The controller of a vacuum pump sits in an open box under the pump, and this piece closes it. Positions are from the pump axis, with the front at negative y. The box rim is 352 x 320 mm, its corners cut at 45° by 8 mm in front and 92 mm behind, and its front wall is 11 mm thick. A round cover 184 mm across hangs down from the pump into the box. Three M8 screws at radius 133 mm (15°, 135°, 255°) join box and pump through 16 mm posts, on which up to 900 N may stand. M4 threads in the rim lie at (±165, -142) and (±60, 149). The mains panel spans x = -155 to -38 in the front wall, 21 mm below the rim, and water dripping from above must not run down into its top edge. Make 1,500 a year.

One sheet can close the box and shed the water. It is 1.9 mm 5052-H32, laser cut, folded once and painted; this alloy bends without cracking.

The outline follows the box rim. A 192 mm hole clears the hanging cover by 4 mm all round. Three 9 mm holes pass the M8 screws, so the sheet is clamped between posts and pump. There 900 N on three rings of 137 mm² is only 2.2 MPa. The screws press far harder: a stainless M8 (A2-70) pulls up to 16.5 kN before it yields, which adds 120 MPa. The sheet yields at about 160 MPa, so it holds.

Over the mains panel a lip from x = -168 to -28 folds down 15 mm. It stands 2 mm off the wall, so water drips from its edge instead of creeping into the panel's seam. It runs 13 mm past the panel's left end and 10 mm past its right. If it ended level with the panel, at x = -38, water off the set-back edge beside it could run down the wall into the panel's top corner. Elsewhere the front edge is set back 5 mm. It still covers 6 mm of the front wall, and the ends of the bend lie free, so the sheet does not tear there.

The model, in OpenSCAD:

```openscad
// Lid. A drip lip is folded down over the power panel.

$fn = 96;
eps = 0.01;

function polar(r, angle) = [r * cos(angle), r * sin(angle)];
function circle_of(n, r, start = 0) = [for (k = [0 : n - 1]) polar(r, start + 360 * k / n)];

BOX_W = 352;
BOX_D = 320;
CORNER = 8;
REAR_CORNER = 92;
SHEET_T = 1.9;
LID_LIP = [-168, -28];  // runs past both ends of the power panel
LID_DROP = 15;
LID_SCREWS = [for (s = [-1, 1], p = [[165, -142], [60, 149]]) [s * p[0], p[1]]];
PILLARS = circle_of(3, 133, 15);

module box_outline(inset = 0, front = 0) {
    x = BOX_W / 2 - inset;
    y = BOX_D / 2 - inset;
    near = -BOX_D / 2 + front;
    rear = REAR_CORNER - 0.6 * inset;
    polygon([
        [CORNER - x, near], [x - CORNER, near],
        [x, near + CORNER], [x, y - rear],
        [x - rear, y], [rear - x, y],
        [-x, y - rear], [-x, near + CORNER]
    ]);
}

LID_R = 2;
LID_EYE = 96;
LID_SETBACK = 5;

module lid_top() {
    difference() {
        union() {
            box_outline(0, LID_SETBACK);
            translate([LID_LIP[0], -BOX_D / 2])
                square([LID_LIP[1] - LID_LIP[0], LID_SETBACK + eps]);
        }
        circle(LID_EYE, $fn = 360);
        for (p = PILLARS) translate(p) circle(4.5);
        for (p = LID_SCREWS) translate(p) circle(2.25);
    }
}

// Section of the folded lip: y across, z up
module lip_profile() {
    bend = [-BOX_D / 2, -LID_R];
    outer = LID_R + SHEET_T;
    polygon(concat(
        [[bend[0] + 1, SHEET_T]],
        [for (a = [90 : 3 : 180]) bend + polar(outer, a)],
        [[bend[0] - outer, -LID_DROP], [bend[0] - LID_R, -LID_DROP]],
        [for (a = [180 : -3 : 90]) bend + polar(LID_R, a)],
        [[bend[0] + 1, 0]]
    ));
}

module lid() {
    linear_extrude(SHEET_T) lid_top();
    translate([LID_LIP[0], 0, 0])
        rotate([90, 0, 90])
            linear_extrude(LID_LIP[1] - LID_LIP[0]) lip_profile();
}

lid();
```
